- Basket in the filler neck of a 20-litre spray tank. It catches leaves and undissolved lumps; a finer strainer sits at the tank's outlet.
- Datum: the neck's mouth, z = 0, z outward.
- Neck: 100 mm outside, 95 mm inside, leaning 30 degrees from upright. It is about 40 mm long on its low side and 60 mm on its high side, then opens into the tank. With the cap off it is the only way out for the tank's air.
- It hangs between two foam gaskets of 101 x 89 mm, 3 mm thick and squeezed to 2 mm, one on the neck and one under the cap. Both must seal equally well.
- Filling 20 litres should take about half a minute.
- Lifted out by hand for rinsing; concentrated pesticide.
- 10,000 a year.

PP resists the chemicals, and a basket with its slots comes out of a simple two-part mould, fed through the floor.

The flange is 100 mm across and 1.6 mm thick. On its upper side a 1 mm bead runs round the edge, about as wide as the neck's wall. Both gaskets are then pressed over the same width and give alike.

The basket is 91 mm across at the top, 2 mm clear of the neck, and slightly wider than the lower gasket's hole, so that gasket stays on it when it is lifted out. It tapers to 72 mm at a depth of 75 mm.

The floor has thirty slots, 1.4 mm wide, with about 1,000 mm² in all. As the neck leans, the basket runs over once the water stands about 43 mm above the middle of the floor. Even with free air, water would then leave through these alone at roughly 0.55 m/s, or 0.57 litres a second: 20 litres in 35 seconds.

But the flange closes the neck, and with slots in the floor alone the tank's air could only come up through the same slots. Poured slowly enough to keep the upper slots open for it, about 0.2 litres a second would pass, and 20 litres take over a minute and a half; poured faster, the basket would gurgle and spit. That misses the half minute by more than a minute. So 24 more slots run up the wall to 5 mm below the flange, 1.4 mm wide inside and 1.8 mm outside. They start through the floor's edge and widen outward, so the two-part mould still opens. With the water about 25 mm deep, some 0.4 litres a second pass through the floor and 0.3 through the wall, the air leaves above it, and at 0.7 litres a second 20 litres take just under half a minute.

The flange gives no grip. It is flush with the neck and its edge only 2.6 mm high, so fingers would have to hook into a basket wet with concentrate. So an upright fin for finger and thumb stands on the 3 mm web between the two rows of slots: 25 mm wide, 2.6 mm thick at its foot and 1.3 mm at its top, and as high as the flange's underside, which clears the cap. Gloves are still needed, as the fin gets wet too.

CAD program (build123d, mm):

```python
"""Strainer. z = 0 is the underside of its flange, 2 mm outside the neck's mouth."""

import math
from functools import cache
from build123d import *

TANK_WALL = 2.5
NECK_D = 100
CUT = Mode.SUBTRACT
SIDES = (-1, 1)


def sin(degrees):
    return math.sin(math.radians(degrees))


def tan(degrees):
    return math.tan(math.radians(degrees))


def outline(points, radius=0, plane=Plane.XY):
    """A sketch through corner points, rounded by one radius or by one for each corner."""
    radii = radius if isinstance(radius, list) else [radius] * len(points)
    corners, edges, ends = [Vector(*point) for point in points], [], []
    for before, corner, after, r in zip(corners[-1:] + corners, corners, corners[1:] + corners[:1], radii):
        back, on = (before - corner).normalized(), (after - corner).normalized()
        half = back.get_angle(on) / 2
        ends.append((corner + back * (r / tan(half)), corner + (back + on).normalized() * (r / sin(half) - r), corner + on * (r / tan(half))) if r else (corner,))
    for bend, following in zip(ends, ends[1:] + ends[:1]):
        edges += [Edge.make_three_point_arc(*bend)] if bend[1:] else []
        edges.append(Edge.make_line(bend[-1], following[0]))
    return Face(Wire(edges)).locate(plane.location)


def lofted(*sketches, ruled=True):
    with BuildPart() as body:
        loft(sketches, ruled=ruled)
    return body.part


def turned(points, radius=0):
    """A body of revolution about z from (r, z) corners."""
    with BuildPart() as body:
        revolve(outline(points, radius, Plane.XZ), Axis.Z)
    return body.part


STRAINER_T = 1.6
STRAINER_BEAD = 1
STRAINER_DEPTH = 75


def strainer_cone(wall):
    return turned([(0, STRAINER_T + wall), (45.5 - wall, STRAINER_T + wall), (36 - wall, wall - STRAINER_DEPTH), (0, wall - STRAINER_DEPTH)])


def wall_slot():
    """Up the wall from the floor's edge, for water and the tank's air. It widens outward, so that the mould's rib draws out downward."""
    sections = []
    for z in (-STRAINER_DEPTH, -5):
        x = 34 + (z + STRAINER_DEPTH) * 9.5 / (STRAINER_DEPTH + STRAINER_T)  # just inside the wall, and parallel to it
        sections.append(outline([(x, -0.7), (x + 3, -1), (x + 3, 1), (x, 0.7)], plane=Plane.XY.offset(z)))
    return lofted(*sections)


def grip_fin():
    """Stands on the web between the floor's slots, up to the flange's underside."""
    rows = [(1 - STRAINER_DEPTH, 1.3), (0, 0.65)]  # z, half thickness
    return lofted(*(outline([(-x, -12.5), (x, -12.5), (x, 12.5), (-x, 12.5)], 0.5, Plane.XY.offset(z)) for z, x in rows))


@cache
def make_strainer():
    with BuildPart() as basket:
        add(strainer_cone(0))
        r, bead = NECK_D / 2, STRAINER_T + STRAINER_BEAD  # the bead is as wide as the neck's wall, so both gaskets give alike
        add(turned([(0, 0), (r - 0.1, 0), (r, STRAINER_T), (r - 0.1, bead), (r - TANK_WALL, bead), (r - TANK_WALL - 0.2, STRAINER_T), (0, STRAINER_T)]))
        add(strainer_cone(1.6), mode=CUT)
        add(grip_fin())
        with PolarLocations(0, 24, 7.5):
            add(wall_slot(), mode=CUT)
        with BuildSketch(Plane.XY.offset(-STRAINER_DEPTH)):
            for y in range(-28, 29, 4):
                reach = math.sqrt(32**2 - y**2) - 2
                with Locations([(side * (reach / 2 + 1.5), y) for side in SIDES]):
                    Rectangle(reach, 1.4)
        extrude(amount=2, mode=CUT)
    return basket.part


result = make_strainer()
```
